A robot's tail deck slopes down at 24° from a crease across its back. On the left, a hollow housing on this slope gives the key switch a level top. Distances are horizontal, behind the crease and out from the robot's centre plane.

- The key switch fits a 22 mm panel hole, 102 mm behind and 138 mm out. It reaches 34 mm below the panel, and its nut is 27 mm across flats.
- An aerial, 26 mm in diameter, stands on the structure below, 33 mm behind and 92 mm out. The housing is lowered over it.
- The right housing is its mirror image. There a gas inlet, 22 mm in diameter, stands 55 mm farther out than the aerial.
- The deck has holes for two M3 screws from below, 146 mm behind, at 74 and 163 mm out. It is open from the crease to 128 mm behind, between 74 and 163 mm out.
- The deck ends at 172 mm out and 261 mm behind; a pedestal stands 37 mm ahead of the crease.
- It is outdoors, where there may be explosive gas of group IIB, and a hand turns the key.
- 40 a year.

This is a hollow wedge with bosses square to a slope: awkward to mill, and too few for a mould. Sintering it in PA12 needs no tool; paint finishes it.

The paint is a conductive one, under 1 GΩ across the surface. In plain PA12 and common paint the housing must not go into the gas: a sleeve that rubs it can charge it until it sparks. Its top alone has 136 cm² of plastic, and IEC 60079-0 allows 100 cm² at most in group IIB.

The paint runs from the outside over the walls' lower edges to the feet of the bosses, which earth the housing through the deck. The deck's designer is asked to keep paint off its aluminium in a circle of 12 mm round each of the two screw holes, and to earth the deck to the robot's frame. Once screwed down, each housing is measured from its top to the frame, and goes into the gas only if that is under 1 GΩ too.

The top is level, 4 mm above the crease, and ends in a steep back. Walls are 3 mm and the underside is open. At the switch the top stands 49 mm above the slope, enough for its 34 mm, and its lead leaves through the deck's opening. The hole is 22.5 mm.

The aerial passes a slot 28 mm wide, with 1 mm to spare on each side as the housing comes down. The slot is 83 mm long, because on the right housing it also passes the gas inlet. Two smaller slots open the back.

Two 12 mm bosses stand square to the deck, so the screws pull straight. They merge with the side walls, which stiffens them. Each has a 4 mm hole, 9 mm deep, for a heat-set M3 insert, because threads cut in nylon wear when the housing is taken off.

The model, in FreeCAD:

```python
"""Left rear housing, drawn on the right and mirrored to -y.

x runs toward the tail and z up from the floor; the crease lies at x = 222, z = 646.
"""

import FreeCAD as App
import Part
from FreeCAD import Vector

LID_TOP = 644
SHEET_T = 2
TOP_Z = LID_TOP + SHEET_T
BELT_Z = 530
TAIL_X = 222
TAIL_END = 483
HUMP_X, HUMP_Y, HUMP_Z, HUMP_WALL = (207, 361, 409), (66, 171), 650, 3
HUMP_BOSSES = [(368, 74), (368, 163)]
AERIAL_X, AERIAL_Y, INLET_Y, BUTTON_AT = 255, 92, 147, (324, 138)
PY = Vector(0, 1, 0)
PZ = Vector(0, 0, 1)


def prism(points, y, length):
    """A solid from (x, z) corners at y, extruded toward +y."""
    corners = [Vector(x, y, z) for x, z in points]
    return Part.Face(Part.makePolygon(corners + corners[:1])).extrude(PY * length)


def slot(centre, way, along, length, width, depth):
    """A round-ended pocket of that length over all."""
    reach = along * ((length - width) / 2)
    side = way.cross(along) * (width / 2)
    tip = along * (length / 2)
    a, b = centre + reach - side, centre + reach + side
    c, d = centre - reach + side, centre - reach - side
    edges = [
        Part.Arc(a, centre + tip, b).toShape(),
        Part.LineSegment(b, c).toShape(),
        Part.Arc(c, centre - tip, d).toShape(),
        Part.LineSegment(d, a).toShape(),
    ]
    return Part.Face(Part.Wire(edges)).extrude(way * -depth)


def tail_z(x):
    return TOP_Z - (x - TAIL_X) * (TOP_Z - BELT_Z) / (TAIL_END - TAIL_X)


TAIL_WAY = Vector(TOP_Z - BELT_Z, 0, TAIL_END - TAIL_X).normalize()


def on_tail(points):
    return [Vector(x, y, tail_z(x)) for x, y in points]


def make_right_rear_housing():
    front, crest, end = HUMP_X
    inner, outer = HUMP_Y
    hump = prism([(front, TOP_Z), (TAIL_X, TOP_Z), (end, tail_z(end)), (crest, HUMP_Z), (front, HUMP_Z)], inner, outer - inner)
    room = [(TAIL_X, HUMP_Z - HUMP_WALL), (TAIL_X, tail_z(end)), (end - 3.5, tail_z(end)), (crest - 1.8, HUMP_Z - HUMP_WALL)]
    hump = hump.cut(prism(room, inner + HUMP_WALL, outer - inner - 2 * HUMP_WALL))

    feet = on_tail(HUMP_BOSSES)
    # its foot has the conductive paint too, and earths the housing
    hump = hump.fuse([Part.makeCylinder(6, 14, p, TAIL_WAY) for p in feet]).removeSplitter()
    cuts = [Part.makeCylinder(2, 9, p, TAIL_WAY) for p in feet]  # for a heat-set insert

    cuts.append(slot(Vector(AERIAL_X, (AERIAL_Y + INLET_Y) / 2, HUMP_Z), PZ, PY, INLET_Y - AERIAL_Y + 28, 28, HUMP_WALL))
    cuts.append(Part.makeCylinder(22.5 / 2, HUMP_WALL, Vector(*BUTTON_AT, HUMP_Z - HUMP_WALL)))  # 22 mm panel hole, IEC 60947-5-1
    way = Vector(HUMP_Z - tail_z(end), 0, end - crest).normalize()
    for y in (93, 143):
        centre = Vector(crest + (end - crest) * 2 / 3, y, HUMP_Z + (tail_z(end) - HUMP_Z) * 2 / 3)
        cuts.append(slot(centre, way, way.cross(PY), 14, 9, 2 * HUMP_WALL))
    return hump.cut(cuts).removeSplitter()


result = make_right_rear_housing().mirror(Vector(0, 0, 0), PY)
Part.show(result)
```
